A small air cylinder needs a marking area, so that fitters can identify it years later.

- It sits in a lengthwise recess in the anodised aluminium body. The recess is 0.25 mm deep, with a flat floor 10.75 mm wide, and runs the body's full 52 mm.
- Neighbouring machine parts may lie flat against this face, so nothing may rise out of the recess.
- Bolt holes lie beside the recess; they must stay clear.
- It is applied by hand and must stay on in a dry hall, with occasional grease from the fitters' hands.
- 5,000 are needed each year.

With only 0.25 mm of depth available, a film is the simplest answer. Self-adhesive polyester 0.1 mm thick lies 0.15 mm below the body's face, so a neighbouring part can still lie flat against it. Polyester also tolerates grease better than paper.

The label is 8.5 mm wide and 28 mm long. On the 10.75 mm floor this leaves about 1.1 mm at each side, enough for placing it by hand without climbing the recess's flanks. The corners have a 0.6 mm radius, because sharp corners lift first. It is die cut as a plain blank, ready for marking.

The model, in CadQuery:

```python
"""Label 12."""

import cadquery as cq

LABEL_T, LABEL_R = 0.1, 0.6  # self-adhesive film, left blank


class Big:
    """The 12 mm bore."""

    LABEL_L, LABEL_W = 28, 8.5


S = Big

film = (
    cq.Workplane("XY")
    .rect(S.LABEL_W, S.LABEL_L)
    .extrude(LABEL_T)
    .edges("|Z")
    .fillet(LABEL_R)
)

result = film
```
